In a robot's wrist joint a brake star is squeezed between friction discs on the motor shaft, and slips if it is caught in motion. Fifteen times a year a fitter sets that slip to 0.6 N m, within 6 %, by pressing a wave spring (19 bore, 27 outside) from 2.2 mm free height to about 1.5, where it gives 190 N. Design the part that presses it. The shaft there is 18 mm across and may be threaded. An encoder ring, 28 mm across, sits 3 mm above the spring's upper face, and the setting must be possible with it in place. Other parts leave a radius of 20 mm free.

The spring changes by 190 / 0.7 = 271 N for each millimetre, so 6 % of its force is only 0.04 mm of travel. An M18 x 0.5 thread turns that into 30 degrees, which a fitter can feel and repeat. A common coarse thread would be far too quick.

The nut is 2.4 mm thick and so leaves 0.6 mm under the encoder ring. It is 36 mm across, wider than the ring. Four 2 mm holes on a 31 mm circle lie just outside the ring, where a pin spanner reaches them from above.

It is turned from C45, threaded and parted off. The spring's face is then ground, so that it presses evenly all round and the star doesn't drag at one side. Blackening adds almost nothing to the fine thread. Once set, the nut is secured with wicking thread lock.

The part in CadQuery (millimetres):

```python
"""Wrist clutch nut."""

import cadquery as cq

CLUTCH_NUT_T = 2.4
SPANNER_PIN_D = 2

bearing_d = 20
ring_d = 28
seat_d = bearing_d - 2  # of the clutch, and its nut's thread


def spanner_holes(ring_d):
    """Outside the motor's encoder ring, so that a pin spanner still reaches them when the ring is on."""
    return (
        cq.Workplane("XY")
        .polarArray((ring_d + SPANNER_PIN_D + 1) / 2, 45, 360, 4)
        .circle(SPANNER_PIN_D / 2)
        .extrude(CLUTCH_NUT_T)
    )


bore, rim = seat_d / 2, ring_d / 2 + 2 * SPANNER_PIN_D
piece = (
    cq.Workplane("XY")
    .circle(rim)
    .extrude(CLUTCH_NUT_T)
    .faces(">Z")
    .edges()
    .chamfer(0.3)
    .faces(">Z")
    .workplane()
    .hole(2 * bore)
    .cut(spanner_holes(ring_d))
)

result = piece
```
